A robot joint's motor needs a case that slides into the joint's 110 mm bore behind the gear. Datum: the rear face of the gear's fixed ring, z toward the motor, angles from the cable side.

- The bore ends at z = 5. From z = 13 on, the housing is 120 mm wide inside.
- Gear cup, 81 mm across, turns with its rim level with z = 0.
- Front bearing 40 x 52 x 7 from z = 2.
- Stator 85 x 26 from z = 14.5, to be bonded; windings stand out 5.5 mm at each end. Peak torque 7.5 N·m; it must shed its heat.
- Rear flange at z = 49, with an 85 mm spigot 2 mm long.
- Twelve M5 screws on a 100 mm circle, at 15 degrees and every 30 on, clamp flange, case and gear ring to the housing.
- Three M3 studs on that circle, at 60, 180 and 300 degrees, may stand 1 mm through the flange.
- Three cables, 13.1 mm wide side by side, run along the outside, centred 51 mm from the axis.

450 a year.

Bearing and stator must share one axis, so the case is turned, with both seats cut in one chucking. Around the stator, 5 mm of air parts the case from the housing, so the heat must leave at the front: aluminium 6061 carries it to the gear's ring and the bore, and through them to the housing.

It is 49 mm long and 109.96 mm across, a sliding fit. The stator's bore is 85.06 mm, which leaves 0.03 mm for epoxy. At peak torque the bond sees only 7,500 / (42.5 × π × 85 × 26) = 0.025 MPa. A ledge 1.1 mm wide stops the stator at its depth.

The bearing sits in a 51.99 mm seat, a light press, in an end wall 7.4 mm thick. In front, the face is cut back 0.6 mm inside 83.5 mm so that the gear's cup can't rub.

The M5 screws pass through 5.5 mm holes in the thick wall. A 14 mm groove takes the cables and still leaves 3 mm over the stator. Three blind reliefs, 3.4 mm across and 1.5 deep, give the studs room, so the flange seats flat.

The part in CadQuery (millimetres):

```python
"""Large motor case. z runs from the joint's output face, so the brief's z = 0 lies at 55 here; x points to the cables."""

import cadquery as cq

FIT, BOND = 0.04, 0.06  # play of a finish-turned spigot in its H7 bore, and of a bonded seat
RING_PRESS = 0.01

# z runs from the housing's output face toward the motor, x toward the cables.
top = 155
pitch_d, spline_d, spline_z, spline_w = 81.3, 110, 41, 14
tie_pcd, tie = 100, (5, 80)
front = (40, 52, 7)
stator_d, stack, winding, rim = 85, 26, 5.5, 2.2
stud_room, groove_w, groove_x = 1.5, 14, 51
CLEAR = {2: 2.4, 3: 3.4, 4: 4.5, 5: 5.5, 6: 6.6, 8: 9, 10: 11}
STANDOFF_M = 3  # both threads, major diameter

case_z = spline_z + spline_w
front_z = case_z + 2
stack_z = front_z + front[2] + winding
case_end = stack_z + stack + winding + 3

outside, seat, floor = spline_d - FIT, front[1] - RING_PRESS, front_z + front[2] - 1
ledge = stator_d - rim
bore = stator_d + BOND

# Half the section of the turned piece from (diameter, z)
half_section = [
    (seat - 3, case_z + 0.6),
    (pitch_d + 2.2, case_z + 0.6),
    (pitch_d + 2.2, case_z),
    (outside - 2 * 0.6, case_z),
    (outside, case_z + 0.6),
    (outside, case_end - 0.3),
    (outside - 2 * 0.3, case_end),
    (bore + 2 * 0.5, case_end),
    (bore, case_end - 0.5),
    (bore, stack_z),
    (ledge, stack_z),
    (ledge, floor),
    (seat + 2 * 0.4, floor),
    (seat, floor - 0.4),
    (seat, front_z),
    (seat - 3, front_z),
]
case = (
    cq.Workplane("XZ")
    .polyline([(d / 2, z) for d, z in half_section])
    .close()
    .revolve(360, (0, 0), (0, 1))
)

tie_holes = (
    cq.Workplane("XY")
    .polarArray(tie_pcd / 2, 15, 360, 12)
    .circle(CLEAR[tie[0]] / 2)
    .extrude(top)
)
case = case.cut(tie_holes)

# Where the standoffs' studs come through the rear flange, the motor case gives them room:
# a blind hole with the drill's point.
stud_d = CLEAR[STANDOFF_M]
stud_relief = (
    cq.Workplane("XZ", origin=(tie_pcd / 2, 0, case_end))
    .polyline([(0, 0), (stud_d / 2, 0), (stud_d / 2, -stud_room), (0, -stud_room - 0.3 * stud_d)])
    .close()
    .revolve(360, (0, 0), (0, 1))
)
for angle in (60, 180, 300):
    case = case.cut(stud_relief.rotate((0, 0, 0), (0, 0, 1), angle))

cable_groove = (
    cq.Workplane("XY")
    .center(groove_x + 1.5 + 10, 0)
    .slot2D(20 + groove_w, groove_w)
    .extrude(top)
)
case = case.cut(cable_groove)

result = case
```
